The free end of an actuator's long screw needs steadying inside the hollow rod that slides over it. The same part is the last stop if the rod runs out too far.

- Journal on the screw's tip: 11.96 mm across, 8 mm long, with a shoulder behind it and a 21 mm washer in front.
- Rod: stainless steel, bore 23 mm. It slides 300 mm past the part at about 17 mm/s while the screw turns at about 250 rpm.
- Stop: a flat bronze face comes from behind, open in the middle up to 20.6 mm across. It may press with 6,000 N.
- Greased, -25 to +65 C.
- Yearly need: 8,000.

The part rubs on stainless steel and takes a blow, so I choose phosphor bronze, turned from bar. It is 22.6 mm across, which leaves 0.2 mm all round in the rod: enough to slide freely, and little enough to keep the screw from swinging. The bore is 12.2 mm and the length 7.8, so it stays loose between shoulder and washer and need not turn with the screw. The outside diameter also settles the stop. Only the ring between the 20.6 mm opening and the bush's edge chamfer at 22.1 mm touches, about 50 mm2. At 6,000 N that is 119 MPa, which the bronze bears. The edge chamfers are therefore kept to 0.25 mm, since larger ones would eat into that ring.

The part in CadQuery (millimetres):

```python
"""Tip bush."""

import cadquery as cq

TIP_LENGTH = 8
TIP_BUSH_D = 22.6
TIP_BUSH_BORE = 12.2
TIP_BUSH = [(TIP_BUSH_D - 0.5, 0), (TIP_BUSH_D, 0.25), (TIP_BUSH_D, TIP_LENGTH - 0.45), (TIP_BUSH_D - 0.5, TIP_LENGTH - 0.2)]  # (diameter, z); the face at z = 0 sits toward the shoulder and is the stop, touched inside its edge chamfer

bore = [(TIP_BUSH_BORE, TIP_BUSH[-1][1]), (TIP_BUSH_BORE, 0)]

bush = (
    cq.Workplane("XZ")
    .polyline([(d / 2, z) for d, z in TIP_BUSH + bore])
    .close()
    .revolve(360, (0, 0), (0, 1))
)

result = bush
```
